A robot's turret must turn ±185°, so its end stop tips from side to side as the turret's pin passes. Heights are in mm above the stop's pivot.

- Pivot: level 25 mm pin across a pocket 40 wide, whose middle is 289 from the turret's axis, with a 1.5 mm shim on each side.
- Turret pin: vertical, 56 across, on a 305 radius; its end is at 164, the turret's underside at 228.
- The stop rests on a buffer at 30° either way. Each buffer face lies 27 mm from the leaning centre line, 64 mm along it.
- It must catch the pin when the pin's axis is 37 mm past the pivot, and be tipped by the pin on the return.
- A shoulder of the base, 3 mm behind each buffer face, ends at height 98.
- The drive's 36 kN push must not bend it. A runaway of 4.7 kJ may, once.
- Oil mist and dust; 1,200 a year.

The stop has two jobs: stand up to the drive, and give way in a runaway. Soft S355 flat bar does both, because it bends a long way before it breaks. It is milled in two set-ups.

Pocket and shims leave 37 mm, so it is 36 thick. The buffers make the shank 54 wide. The head carries two horns of 12 mm radius, centred 32 aside and 210 up. Leaning 30°, the upper horn meets the pin 198 above the pivot, at the required place. The lower horn still stands 14 mm above the pin's end, so the returning pin tips it. As it swings over, the head reaches 224 and clears the turret by under 4.

The shoulder leaves a lever of 198 − 98 = 100 mm. The drive's 36 kN gives 3.6 kN m, and yield starts at 36 × 54² / 6 × 345 = 6.0. Full bending takes 9.1 kN m, so 4.7 kJ needs about 0.5 rad. The eye is 25.1, free on its pin.

The part in FreeCAD (millimetres):

```python
"""Swing stop."""

import math
import FreeCAD as App
import Part
from FreeCAD import Vector

LEAD_IN = 0.5  # chamfer on every seat and shaft end
SWING_WIDTH = 54
SWING_THICK = 36
HORN, HORN_R = (32, 210), 12  # the two rounds of its head: aside and up from the pin


def outline(corners):
    """A polygon; a third number rounds that corner."""
    arcs = []
    for i, (x, y, r) in enumerate(corners):
        corner = Vector(x, y, 0)
        back = (Vector(*corners[i - 1][:2], 0) - corner).normalize()
        ahead = (Vector(*corners[(i + 1) % len(corners)][:2], 0) - corner).normalize()
        angle = back.getAngle(ahead) / 2
        reach = r / math.tan(angle)
        middle = (back + ahead).normalize() * (r / math.sin(angle) - r)
        arcs.append((corner + back * reach, corner + middle, corner + ahead * reach))
    edges = []
    for i, (start, middle, end) in enumerate(arcs):
        edges.append(Part.Arc(start, middle, end).toShape())
        edges.append(Part.LineSegment(end, arcs[(i + 1) % len(arcs)][0]).toShape())
    return Part.Face(Part.Wire(edges))


SWING_PIN = (25, 70)

half = SWING_WIDTH / 2
wide, low, high = HORN[0] + HORN_R, HORN[1] - HORN_R, HORN[1] + HORN_R
side = [(half, -half, half - 1), (half, low - 18, 16), (wide, low + 5, HORN_R), (wide, high, HORN_R)]
profile = outline(side + [(-x, y, r) for x, y, r in side[::-1]])
profile.translate(Vector(0, 0, -SWING_THICK / 2))
body = profile.extrude(Vector(0, 0, SWING_THICK))

eye_r = (SWING_PIN[0] + 0.1) / 2
eye = Part.makeCylinder(eye_r, SWING_THICK, Vector(0, 0, -SWING_THICK / 2))
lead = Part.makeCone(eye_r, eye_r + LEAD_IN, LEAD_IN, Vector(0, 0, SWING_THICK / 2 - LEAD_IN))

result = body.cut(eye).cut(lead)
Part.show(result)
```
